- Closes a servo's gear room, holds the output's upper bearing and carries the whole actuator on its host.
- Measure from the seam with the housing below, z up, x from the middle toward the lead.
- Host: window 40.5 × 20.5, entered from behind; M4 screws on 48 × 10, length up to 60.
- Housing below: 40 × 20; round register 17.95 across, 1.5 high, at x 10; 2 mm dowel at (−5.8, 8.4), 3 high; M2 screws on 35 × 15 reaching z 4.9.
- Output at x 10: bearing 6 × 13 × 5 from z 7.3; wheel 17.7 across, z 2.2 to 7; a horn needs the shaft free above z 14.5.
- Fixed 2 mm pins: x −1, top z 9.9, its gears end at 7.25; x −10.6, top z 6.65, its gears end at 2.3. Wheel about x −1: 15.6 across up to z 1.9.
- Loads: 370 N on the bearing, 270 N on the first pin; 2.5 N m and the horn's side pull of 100 N, at x 10, z 18.5, into the host.
- Dusty rooms; 20,000 yearly.

Every output load leaves through this piece, so bearing seat and ears are one aluminium die casting in A380. The walls are skimmed square for the window. Seam, bearing seat and pin holes are cut in one set-up, which keeps the output square to the seam.

The 18 mm output room also serves as the register. It leaves 1 mm of wall each side. The bearing is pressed 0.01 mm tight against a lip, and its top rises into a 15 mm boss that leaves 1 mm round it. The boss and its crown end at z 13.7, under the horn's limit.

Ears 2.7 mm thick take 2.5 / 0.048 = 52 N each way across the 48 mm pitch. The horn's side pull adds up to 100 × 34 / 48 = 71 N on the ear beside the output, which so takes 123 N. Acting 18.5 − 2.7 = 15.8 mm above the ears' upper faces, the pull also tips the case across the 10 mm pitch: 100 × 15.8 / 10 = 158 N, or up to 79 N of pull on one screw in each ear. The ears' 4.5 mm holes are cast with 5° of draft, each slotted to the ear's end. The pins get blind holes of 2.02 mm, so the case lifts off them. No gear reaches the upper corner away from the output, so a slope cuts it off and saves weight. The M2 threads are 5.7 mm long.

CAD program (CadQuery, mm):

```python
"""Top case."""

import math
import cadquery as cq

CASE_L = 40
CASE_W = 20  # standard servo width
CORNER_R = 1
TOP_H = 11.5
EDGE = 0.25  # chamfer on outer edges
LEAD_IN = 0.3  # chamfer on seats and spigots
SLOPE_L, SLOPE_H = 5.4, 4.1
EARS_L = 54
EAR_T = 2.7
EAR_PITCH = (48, 10)  # standard servo mounting pattern
EAR_HOLE = 4.5
EAR_SLOT = 2.5
EAR_SHARP = 1.7  # the ears' chamfers end this far from the walls
OUTPUT_X = 10
PAD_H = 1.6
PAD_W = 14
PAD_X = -11  # corners of the pad's end
PAD_END_R = 16
BOSS_D = 15
BOSS_BLEND = 8
PAD_TOP = TOP_H + PAD_H
CROWN_D, CROWN_H = 12, 0.6  # low ring on the boss, round the spline
CROWN_TOP = PAD_TOP + CROWN_H
PAD_DRAFT = 4  # on pad and crown
EAR_DRAFT = 5  # the ears' holes and slots widen upward
ROOM_DRAFT = 4
CAST_STOCK = 0.3  # on faces that are machined
CAST_R, CREASE_R = 0.8, 1.2  # at the foot of cored walls, and where two of them meet
PINION_2, WHEEL_3 = (0.3, 13), (0.3, 51)  # module, teeth
PINION_3, OUTPUT_WHEEL = (0.4, 12), (0.4, 43)


def centres(a, b):
    return a[0] * (a[1] + b[1]) / 2


CENTRE_AXLE_X = OUTPUT_X - centres(PINION_3, OUTPUT_WHEEL)
END_AXLE_X = CENTRE_AXLE_X - centres(PINION_2, WHEEL_3)
FIRST_L, FIRST_ABOVE = 3, 0.2
SECOND_W, SECOND_L, SECOND_ABOVE = 1.4, 4.1, 0.2
THIRD_W = 2.2
GEAR_GAP = 0.3  # between a wheel's face and the next
END_PLAY = 0.05  # at each thrust face
PIN_SLIP = 2.02  # the top case comes off the pins
PIN_EDGE = 0.1
REAM_STOCK, REAM_SHORT = 0.1, 0.5  # a reamed blind hole keeps its drilled size at the floor; an axle stands on that step
PIN_ROOM = 0.6  # of hole beyond an axle's upper end
UPPER_BEARING = (6, 13, 5)  # 686-2RS
BEARING_PRESS = 0.01  # seats N7
LIP_T = 0.8
LIP_HOLE = 6.4
LIP_RELIEF, LIP_RELIEF_D = 0.2, 11  # clears the inner ring and the seal
UPPER_BEARING_TOP = PAD_TOP - LIP_T
CEILING = UPPER_BEARING_TOP - UPPER_BEARING[2]
OUTPUT_WHEEL_W = 4.8
OUTPUT_WHEEL_Z = CEILING - GEAR_GAP - OUTPUT_WHEEL_W
THIRD_Z = OUTPUT_WHEEL_Z - GEAR_GAP - THIRD_W
SECOND_Z = THIRD_Z - GEAR_GAP - SECOND_W
FIRST_Z = THIRD_Z - END_PLAY - FIRST_ABOVE - FIRST_L
HOOD_Z = SECOND_Z - END_PLAY  # the housing below holds the end axle from here down
AXLE_BOSS_Z = FIRST_Z - END_PLAY
END_BOSS_Z = SECOND_Z + SECOND_L + SECOND_ABOVE + END_PLAY
CENTRE_AXLE = (CENTRE_AXLE_X, 16, AXLE_BOSS_Z, 3, CEILING)  # x, length, lower, seat, upper
END_AXLE = (END_AXLE_X, 10, HOOD_Z, 1.8, END_BOSS_Z)
AXLES = (CENTRE_AXLE, END_AXLE)
SCREW_PITCH = (35, 15)
CASE_SCREW = (2, 28, 3.5, 1.3)  # thread, length, head across and high: JIS B 1111 pan head
CASE_THREAD_L, CASE_HOLE_L = 5.7, 7
OUTPUT_ROOM_D, ROOM_EDGE = 18, 0.2
ROOF = TOP_H - 1.8  # over the gears' room in the top case
SLOPE_T = 1.8
TOP_ROOM_D = 15.4  # about each axle, at the height of the ceiling, as are the next three
BEARING_RING_D, CENTRE_RIB_W, END_BOSS_D = 16, 4, 4.6
SPOT_FACE_D = 10  # on the centre rib
DOWEL_AT = (-5.8, 8.4)
DOWEL_HOLE_L = 3.5
DRILL_POINT = 118
PITCH = {1.6: 0.35, 2: 0.4, 3: 0.5}


def disc(d, x):
    return cq.Face.makeFromWires(cq.Wire.makeCircle(d / 2, cq.Vector(x, 0, 0), cq.Vector(0, 0, 1)))


def top_room_outline(ribs=False):
    """The clusters' room in the top case; above the ceiling, less the bearing's ring and the centre axle's rib."""
    room = disc(TOP_ROOM_D, CENTRE_AXLE_X).fuse(disc(TOP_ROOM_D, END_AXLE_X)).clean()
    if ribs:
        rib = (
            cq.Workplane(origin=((CENTRE_AXLE_X + OUTPUT_X) / 2, 0, 0))
            .slot2D(OUTPUT_X - CENTRE_AXLE_X + CENTRE_RIB_W, CENTRE_RIB_W)
            .val()
        )
        room = room.cut(disc(BEARING_RING_D, OUTPUT_X)).cut(cq.Face.makeFromWires(rib)).clean()
    face = room.Faces()[0]
    # the rib's round end runs smoothly into its sides, beside the centre axle
    sharp = [v for v in face.Vertices() if abs(v.Y) > 0.1 and abs(v.X - CENTRE_AXLE_X) > 0.1]
    return face.fillet2D(CREASE_R, sharp).outerWire()


def ear_openings():
    """The four mounting holes, each slotted to its ear's end."""
    holes = cq.Workplane().rarray(*EAR_PITCH, 2, 2).circle(EAR_HOLE / 2).extrude(EAR_T, taper=-EAR_DRAFT)
    slots = (
        cq.Workplane()
        .rarray(EARS_L, EAR_PITCH[1], 2, 2)
        .rect(EARS_L - EAR_PITCH[0], EAR_SLOT)
        .extrude(EAR_T, taper=-EAR_DRAFT)
    )
    return holes.union(slots)


def turned(*points):
    """A round piece about z, from the (diameter, z) corners of its half section."""
    return (
        cq.Workplane("XZ")
        .polyline([(d / 2, z) for d, z in points])
        .close()
        .revolve(360, (0, 0, 0), (0, 1, 0))
    )


def drafted_disc(d, x, narrow, wide, angle, level=None):
    """A round cast form between two heights, tapering toward narrow; it has the diameter at level, or else at narrow."""
    level = narrow if level is None else level
    spread = 2 * math.tan(math.radians(angle)) * math.copysign(1, wide - narrow)
    low, high = sorted((narrow, wide))
    section = ((0, low), (d + spread * (low - level), low), (d + spread * (high - level), high), (0, high))
    return turned(*section).translate((x, 0, 0))


def drafted_room(outline, top, foot):
    """A cored room between two heights, tapering upward; it has the outline at the ceiling."""
    spread = (CEILING - foot) * math.tan(math.radians(ROOM_DRAFT))
    wire = outline.offset2D(spread)[0].translate(cq.Vector(0, 0, foot))
    return cq.Workplane(obj=cq.Solid.extrudeLinear(wire, [], cq.Vector(0, 0, top - foot), ROOM_DRAFT))


def pin_hole(d, depth):
    """A chamfered and reamed blind hole, drilled upward."""
    drill, reamed = round(d - REAM_STOCK, 1), depth - REAM_SHORT
    return turned((0, 0), (d + 2 * PIN_EDGE, 0), (d, PIN_EDGE), (d, reamed), (drill, reamed), (drill, depth), (0, depth))


def tapped_hole(thread, length, depth):
    """A thread of that length in a deeper core hole."""
    core = thread - PITCH[thread]
    point = core / 2 / math.tan(math.radians(DRILL_POINT / 2))
    return turned((0, 0), (thread, 0), (thread, length), (core, length), (core, depth), (0, depth + point))


def mouth(d, x, z, size=LEAD_IN):
    """The lead-in of a bore that runs from z upward."""
    return turned((0, 0), (d + 2 * size, 0), (d, size), (0, size)).translate((x, 0, z))


def grid(pitch):
    return [(i * pitch[0] / 2, j * pitch[1] / 2) for i, j in ((1, 1), (-1, 1), (-1, -1), (1, -1))]


def axle_top(length, lower, seat):
    """The height of an axle's upper end, whose lead-in meets the clusters and the top case."""
    return lower - seat + REAM_SHORT + length


def slope_plane(inward=0):
    """On the slope's lower edge, or that far inside it; x runs across the case, y up the slope."""
    slope = math.atan2(SLOPE_H, SLOPE_L)
    normal = cq.Vector(-math.sin(slope), 0, math.cos(slope))
    origin = cq.Vector(-CASE_L / 2, 0, TOP_H - SLOPE_H) - normal * inward
    return cq.Plane(origin, cq.Vector(0, -1, 0), normal)


def slope_cut():
    """What the slope, chamfered along both sides, takes off the top case."""
    plane, side, deep, lead = slope_plane(), CASE_W / 2 - EDGE, 1.5, 3
    return (
        cq.Workplane(cq.Plane(plane.origin, cq.Vector(0, 1, 0), plane.yDir))
        .workplane(offset=-lead)
        .polyline([(-side - deep, -deep), (-side, 0), (side, 0), (side + deep, -deep), (side + deep, SLOPE_H), (-side - deep, SLOPE_H)])
        .close()
        .extrude(SLOPE_L + SLOPE_H + lead)
    )


def pad():
    """The raised pad with the boss round the output, and its crown, as cast."""
    spread = PAD_H * math.tan(math.radians(PAD_DRAFT))  # at the pad's foot
    side, boss_r = PAD_W / 2 + spread, BOSS_D / 2 + spread
    # centre of the blend between side and boss, from the boss's centre
    reach, across = BOSS_D / 2 + BOSS_BLEND, PAD_W / 2 + BOSS_BLEND
    along = math.sqrt(reach**2 - across**2)
    blend_x, blend_y = OUTPUT_X - along * boss_r / reach, across * boss_r / reach
    end_centre = PAD_X + math.sqrt(PAD_END_R**2 - (PAD_W / 2) ** 2)
    raised = (
        cq.Workplane(origin=(0, 0, TOP_H))
        .moveTo(OUTPUT_X - CASE_L, side)
        .lineTo(OUTPUT_X - along, side)
        .tangentArcPoint((blend_x, blend_y), relative=False)
        .threePointArc((OUTPUT_X + boss_r, 0), (blend_x, -blend_y))
        .tangentArcPoint((OUTPUT_X - along, -side), relative=False)
        .lineTo(OUTPUT_X - CASE_L, -side)
        .close()
        .extrude(PAD_H, taper=PAD_DRAFT)
        .intersect(drafted_disc(2 * PAD_END_R, end_centre, PAD_TOP, TOP_H, PAD_DRAFT))
        .faces(">Z").edges().chamfer(EDGE)
    )
    crown = drafted_disc(CROWN_D, OUTPUT_X, CROWN_TOP, PAD_TOP, PAD_DRAFT).faces(">Z").edges().chamfer(EDGE)
    return raised.union(crown)


def top_rooms():
    """What the core leaves in the top case for the clusters, round the end axle's boss."""
    boss = drafted_disc(END_BOSS_D, END_AXLE_X, 0, ROOF, ROOM_DRAFT, CEILING)
    upper = (
        drafted_room(top_room_outline(ribs=True), ROOF, CEILING - CAST_STOCK)
        .cut(boss)
        .faces(">Z").edges().fillet(CAST_R)
    )
    lower = drafted_room(top_room_outline(), CEILING - CAST_STOCK, 0).cut(boss)
    below_boss = cq.Workplane(origin=(END_AXLE_X, 0, 0)).circle(END_BOSS_D / 2).extrude(END_BOSS_Z)
    outside = cq.Workplane(slope_plane(SLOPE_T)).rect(CASE_L, CASE_L).extrude(CASE_W)
    return lower.union(upper).union(below_boss).cut(outside)


# ears
top = (
    cq.Workplane()
    .box(EARS_L, CASE_W, EAR_T, centered=(True, True, False))
    .edges("|Z").fillet(CORNER_R)
    .faces("|Z").edges().chamfer(EDGE)
    .union(cq.Workplane().box(CASE_L + 2 * EAR_SHARP, CASE_W, EAR_T, centered=(True, True, False)))
    .cut(ear_openings())
)

# gear housing, pad and slope
housing = (
    cq.Workplane()
    .box(CASE_L, CASE_W, TOP_H, centered=(True, True, False))
    .edges("|Z").fillet(CORNER_R)
    .faces(">Z").edges().chamfer(EDGE)
)
top = top.union(housing).union(pad()).cut(slope_cut())

# cored rooms, and the relief and hole of the lip
top = (
    top.cut(top_rooms())
    .cut(drafted_disc(LIP_RELIEF_D, OUTPUT_X, UPPER_BEARING_TOP + LIP_RELIEF, CEILING, ROOM_DRAFT))
    .cut(drafted_disc(LIP_HOLE, OUTPUT_X, CROWN_TOP, UPPER_BEARING_TOP, ROOM_DRAFT))
)

# room for the output wheel, which is the spigot's register, and the seat of the upper bearing
bearing_seat_d = UPPER_BEARING[1] - BEARING_PRESS
top = (
    top.cut(cq.Workplane(origin=(OUTPUT_X, 0, 0)).circle(OUTPUT_ROOM_D / 2).extrude(CEILING))
    .cut(cq.Workplane(origin=(OUTPUT_X, 0, 0)).circle(bearing_seat_d / 2).extrude(UPPER_BEARING_TOP))
    .cut(mouth(OUTPUT_ROOM_D, OUTPUT_X, 0, ROOM_EDGE))
    .cut(mouth(bearing_seat_d, OUTPUT_X, CEILING))
)

# thrust face and holes of the axles, the dowel's hole, and the threads of the case screws
top = top.cut(
    cq.Workplane(origin=(CENTRE_AXLE_X, 0, CEILING - CAST_STOCK)).circle(SPOT_FACE_D / 2).extrude(CAST_STOCK)
)
for x, length, lower, seat, upper in AXLES:
    upper_seat = axle_top(length, lower, seat) + PIN_ROOM - upper
    top = top.cut(pin_hole(PIN_SLIP, upper_seat).translate((x, 0, upper)))
top = top.cut(pin_hole(PIN_SLIP, DOWEL_HOLE_L).translate((*DOWEL_AT, 0)))
for x, y in grid(SCREW_PITCH):
    top = top.cut(tapped_hole(CASE_SCREW[0], CASE_THREAD_L, CASE_HOLE_L).translate((x, y, 0)))

result = top
```
